Behind and below a belt drum, hands must be kept from the nips, and crumbs from the motor underneath. Heights are above the floor; distances run forward from the rear ends of the two side housings.
- Housings: inner faces 2000 mm apart, with two M5 threads in each rear end, 22 mm outside the inner face, at heights 660 and 690.
- Belt: 1800 mm wide. Its underside is at 723 at the rear ends, and at 584 below the drum, 540 forward.
- Gearbox top: 565, between 220 and 365 forward.
- Brackets of the belt's rear roller: on the housings' rear ends, from height 707 up, reaching 70 mm back.
- A ledge across the machine, 595 forward at height 556, can carry the front edge.
- One person takes it out backward for daily cleaning, with the belt in place.
- 30 a year; flour and damp cloths.

The guard has to pass between the belt and the gearbox and still come out in one piece. A single sheet with one fold does it: an upright wall closes the rear, and a tray runs forward from its foot, falling at 8° to the ledge. On that slope it stays above the gearbox and below the drum. It comes out level for the first 60 mm, with the ears 4 mm under the roller's brackets, and then up along its own 8°. Drawn level all the way, its front edge, at 556, would strike the gearbox at 565.

The sheet is 1.2 mm stainless 304, laser cut. About 1.36 m² weighs 1.36 x 0.0012 x 7900 = 13 kg, which one person can carry. The handles add 0.2 kg.

The wall's top edge is at 719, between 4 and 5 mm under the belt. Beyond the belt's edges it steps up to 731. The sheet is 1992 mm wide, which leaves 4 mm a side to slide. Only two ears reach over the housings' ends, with 7 mm holes for two M5 screws and, above them, two M5 studs.

With four screws and a plain wall, one person could not take it out safely. Once the screws were out, nothing would carry its rear, about 7 kg, and the gap over the wall is too narrow for fingers to pull it by. So two bow handles of 10 mm round stainless bar are welded to the wall's outside, 600 mm apart at height 680, with 40 mm behind them for the fingers. The two upper fixings are M5 studs with flange nuts. Set in the housings' threads with thread lock, they stand out 15 mm, so that the ears hang on them until the guard is drawn off.

Handles and studs are not enough. Once its front edge is off the ledge, the tray would tip down onto the gearbox: its weight lies 0.26 m in front of the wall, and 13 x 9.81 x 0.26 = 33 Nm is too much to hold by the handles. So a 40 mm square tube between the housings is asked of their designer, from 130 to 170 forward, with its top at height 607; only with it in place can one person take the guard out safely. That is 9 mm under the tray, which comes down to it in the first 60 mm and then slides up over it. The ledge lets go of the front edge after 26 mm. The weight is then still 0.06 m in front of the tube, and the handles, 0.24 m behind it, must be pressed down with 13 x 9.81 x 0.06 / 0.24 = 32 N. After 90 mm the weight is behind the tube, and the handles are lifted instead. On the way in, the same press raises the front edge onto the ledge. By the time the front edge reaches the tube, over two thirds of the tray is out, and it can be taken from below.

The model, in FreeCAD:

```python
"""Rear guard. Shuts the drum's nips in from behind and below, and keeps crumbs off the motor; it draws out backward
as a tray. x across the machine from its middle, y up from the floor, z forward from the wall's rear face, 1.2 behind the housings' ends.
TRAY_Y is measured backward from the housings' front ends."""

import FreeCAD as App
import Part
from FreeCAD import Vector
from math import cos, pi, radians, sin, tan

INNER = 1000  # from the middle to each housing
HOUSING_L = 2220
COVER_R = 2.5
BACK_T, BACK_LAP, BACK_SIDE_GAP, BACK_EDGE_GAP = 1.2, 36, 4, 15
BACK_Z, BACK_TOP, BACK_END_TOP, TRAY_SLOPE, TRAY_Y = 640, 719, 731, 8, 1625
BACK_EAR_Z, BACK_SCREW_X, BACK_SCREW_Z = (648, 703), 22, (660, 690)
HANDLE_X, HANDLE_Z, HANDLE_D, HANDLE_L, HANDLE_REACH, HANDLE_R = 300, 680, 10, 120, 45, 15  # bows of round bar, measured to its middle
BELT_W = 1800
SIDES = (-1, 1)
TRAY_Z = BACK_Z - (HOUSING_L + BACK_T - TRAY_Y) * tan(radians(TRAY_SLOPE))  # the tray's front edge, and the ledge that it lies on


def pierce(shape, points, d, depth):
    """Round holes through a wall that lies within depth of the XY plane."""
    return shape.cut([Part.makeCylinder(d / 2, 2 * depth, Vector(x, y, -depth)) for x, y in points])


def guard_wall(edge, low, top, end_top):
    """A wall across the machine; beside the belt it stands higher."""
    inner = BELT_W / 2 + BACK_EDGE_GAP
    half = [(edge, low), (edge, end_top), (inner, end_top), (inner, top)]
    points = [Vector(x, y, 0) for x, y in half + [(-x, y) for x, y in half[::-1]]]
    wall = Part.Face(Part.makePolygon(points + points[:1])).extrude(Vector(0, 0, BACK_T))
    corners = [e for e in wall.Edges if abs(e.Length - BACK_T) < 1e-6 and abs(e.CenterOfMass.y - end_top) < 1e-6]
    return wall.makeFillet(4, corners)


edge, slope, reach = INNER - BACK_SIDE_GAP, radians(TRAY_SLOPE), HOUSING_L + BACK_T - TRAY_Y
low = BACK_EAR_Z[0] - 2

# the tray and its heel, bent about one centre
half_bend = pi / 4 - slope / 2
outer_r = COVER_R + BACK_T
centre = Vector(-edge, BACK_Z + outer_r * tan(half_bend), outer_r)
to_wall = Vector(0, 0, -1)
to_heel = Vector(0, -sin(half_bend), -cos(half_bend))
to_tray = Vector(0, -cos(slope), -sin(slope))
outer = [centre + v * outer_r for v in (to_wall, to_heel, to_tray)]
inner = [centre + v * COVER_R for v in (to_tray, to_heel, to_wall)]
tip = Vector(-edge, TRAY_Z, reach)
inner_tip = tip - to_tray * BACK_T
wall_foot, inner_wall_foot = Vector(-edge, low, 0), Vector(-edge, low, BACK_T)
section = Part.Wire([
    Part.LineSegment(wall_foot, outer[0]).toShape(),
    Part.Arc(*outer).toShape(),
    Part.LineSegment(outer[2], tip).toShape(),
    Part.LineSegment(tip, inner_tip).toShape(),
    Part.LineSegment(inner_tip, inner[0]).toShape(),
    Part.Arc(*inner).toShape(),
    Part.LineSegment(inner[2], inner_wall_foot).toShape(),
    Part.LineSegment(inner_wall_foot, wall_foot).toShape(),
])
tray = Part.Face(section).extrude(Vector(2 * edge, 0, 0))

wall = guard_wall(edge, low, BACK_TOP, BACK_END_TOP)
ears = Part.makeBox(2 * (INNER + BACK_LAP), BACK_EAR_Z[1] - BACK_EAR_Z[0], BACK_T, Vector(-INNER - BACK_LAP, BACK_EAR_Z[0], 0))
ears = ears.makeFillet(8, [e for e in ears.Edges if abs(e.Length - BACK_T) < 1e-6])
guard = wall.fuse(ears).removeSplitter().fuse(tray).removeSplitter()
guard = pierce(guard, [(side * (INNER + BACK_SCREW_X), z) for side in SIDES for z in BACK_SCREW_Z], 7, BACK_T + 1)  # the upper two hang on studs

for side in SIDES:  # handles, welded to the wall's outside
    start, end = side * HANDLE_X - HANDLE_L / 2, side * HANDLE_X + HANDLE_L / 2
    bend_z = HANDLE_R - HANDLE_REACH
    mid = HANDLE_R * cos(pi / 4)
    foot = Vector(start, HANDLE_Z, 0)
    bend_1 = [
        Vector(start, HANDLE_Z, bend_z),
        Vector(start + HANDLE_R - mid, HANDLE_Z, bend_z - mid),
        Vector(start + HANDLE_R, HANDLE_Z, -HANDLE_REACH),
    ]
    bend_2 = [
        Vector(end - HANDLE_R, HANDLE_Z, -HANDLE_REACH),
        Vector(end - HANDLE_R + mid, HANDLE_Z, bend_z - mid),
        Vector(end, HANDLE_Z, bend_z),
    ]
    path = Part.Wire([
        Part.LineSegment(foot, bend_1[0]).toShape(),
        Part.Arc(*bend_1).toShape(),
        Part.LineSegment(bend_1[2], bend_2[0]).toShape(),
        Part.Arc(*bend_2).toShape(),
        Part.LineSegment(bend_2[2], Vector(end, HANDLE_Z, 0)).toShape(),
    ])
    bar = Part.Wire(Part.Circle(foot, Vector(0, 0, -1), HANDLE_D / 2).toShape())
    guard = guard.fuse(path.makePipeShell([bar], True, False))

result = guard.removeSplitter()
Part.show(result)
```
